A controller board has to slide into a hollow beam from behind and show its sockets at the rear. x counts from the middle of the beam's window, depth inward from the rear wall's outer face, z from the beam's underside.

- Window: x ±85, z 11.7 to 32. M3 threads at x ±89, z 26. Inside, z 11.7 to 32 is free.
- Board: x −80 to 50, depth 0.5 to 64.5, top at z 17.6. It stands on 4.2 mm press-in posts at x −75 and 45, depth 20 and 59.5.
- Sockets: modular jack at x −62 and 9-pole D-subs at −36 and 0, all centred at z 23.9; screw locks 12.5 to each side of the D-subs. Signal socket at x 32, z 17.6 to 25.6, with a latch above it.
- Gas valve: 8 mm neck at x 66, z 22.5.

Plugs are pushed in and pulled by hand. One per machine, 500 a year.

Face and tray are one sheet, 1.5 mm aluminium 5052, cut by laser and folded once. The alloy bends without cracking, and all openings are cut flat, so they line up with the board's posts.

The tray is 164 mm wide, 3 mm clear of the window on each side, and reaches 66 mm in, just past the board. The face is wider, 186 mm, and rises to z 37. It covers nearly all of the window, stops the drawer against the wall and takes the two screws, so a push on a plug goes into the beam.

Openings are cut round each socket: 19 × 10 mm for the D-subs, whose screw locks pass through 3.1 mm holes beside them. The signal opening has an 8 mm wide step on top for the plug's latch. An 8.2 mm hole holds the valve by its neck. Four 4.2 mm holes in the tray take the posts.

The part in build123d (millimetres):

```python
"""Processor drawer. y runs back from the beam's front face: the rear wall's outer face is y = 80, and depth is 80 - y."""

from functools import cache
from build123d import *

beam_d = 80
drawer_screw = (89, 26)
board_t, drawer_t, drawer_z, drawer_half, drawer_tray, drawer_top, drawer_front, drawer_post = 1.6, 1.5, 12, 93, 82, 37, 14, 4
board_hole_ys = (20.5, 60)
processor_board_holes = [(x, y) for x in (-75, 45) for y in board_hole_ys]
board_top = drawer_z + drawer_post + board_t
aux_x = 40
jack_x = -62
serial_xs = (-36, 0)
signal_x = 32
valve_at = (66, 22.5)
CLEAR = {2.5: 2.9, 3: 3.4, 4: 4.5, 5: 5.5}
UP = (0, 0, 1)
FRONT = (0, -1, 0)
ON, SIDES = (Align.CENTER, Align.CENTER, Align.MIN), (-1, 1)
CUT = Mode.SUBTRACT


def seat(point, out, along=None):
    """A place at point whose z points along out."""
    return Plane(origin=point, z_dir=out, x_dir=along).location


def block(xs, ys, zs, mode=Mode.ADD):
    with Locations((min(xs), min(ys), min(zs))):
        Box(*(abs(b - a) for a, b in (xs, ys, zs)), align=Align.MIN, mode=mode)


def patch(us, vs, mode=Mode.ADD, r=0):
    with Locations((sum(us) / 2, sum(vs) / 2)):
        size = abs(us[1] - us[0]), abs(vs[1] - vs[0])
        RectangleRounded(*size, r, mode=mode) if r else Rectangle(*size, mode=mode)


def hole(points, into, d, depth, pointed=False):
    with Locations(*[seat(p, into) for p in points]):
        Cylinder(d / 2, depth, align=ON, mode=CUT)
        if pointed:
            with Locations((0, 0, depth)):
                Cone(d / 2, 0, 0.3 * d, align=ON, mode=CUT)


def folded(points, t, r):
    """The section of a folded strip whose outside runs through points, turning left at each."""
    with BuildSketch() as section:
        with BuildLine():
            FilletPolyline(*points, radius=r + t)
            offset(amount=t, side=Side.LEFT)
        make_face()
    return section.sketch


dsub_z, dsub_shells, dsub_locks = 6.3, {9: 17, 15: 25.3}, {9: 25, 15: 33.3}  # D-sub shells E and A, IEC 60807-3
lock_xs = [[aux_x + s * dsub_locks[15] / 2 for s in SIDES], [x + s * dsub_locks[9] / 2 for x in serial_xs for s in SIDES]]
processor_openings = [(jack_x, 12, 10, dsub_z), *[(x, dsub_shells[9] + 2, 10, dsub_z) for x in serial_xs], (signal_x, 17, 9, 4.5), (signal_x, 8, 8, 8)]


def drawer(posts, openings, locks, valve=False):
    """A face on the beam's rear wall, folded to a tray that carries the board inside."""
    face, fold = beam_d + drawer_t, drawer_z + 2 * drawer_t
    with BuildPart() as part:
        extrude(Plane.YZ * folded([(drawer_front, drawer_z), (face, drawer_z), (face, drawer_top)], drawer_t, drawer_t), drawer_tray, both=True)
        block((-drawer_half, drawer_half), (beam_d, face), (fold + 2, drawer_top))
        with BuildSketch(Plane.XZ.offset(-face)):
            for x, w, h, z in openings:
                patch((x - w / 2, x + w / 2), (board_top + z - h / 2, board_top + z + h / 2), r=1)
        extrude(amount=drawer_t, mode=CUT)
        hole([(s * drawer_screw[0], face, drawer_screw[1]) for s in SIDES], FRONT, CLEAR[3], drawer_t)
        hole([(x, face, board_top + dsub_z) for x in locks], FRONT, 3.1, drawer_t)
        hole([(x, y, drawer_z) for x, y in posts], UP, 4.2, drawer_t)
        if valve:
            hole([(valve_at[0], face, valve_at[1])], FRONT, 8.2, drawer_t)
    return part.part


@cache
def make_processor_drawer():
    return drawer(processor_board_holes, processor_openings, lock_xs[1], valve=True)


result = make_processor_drawer()
```
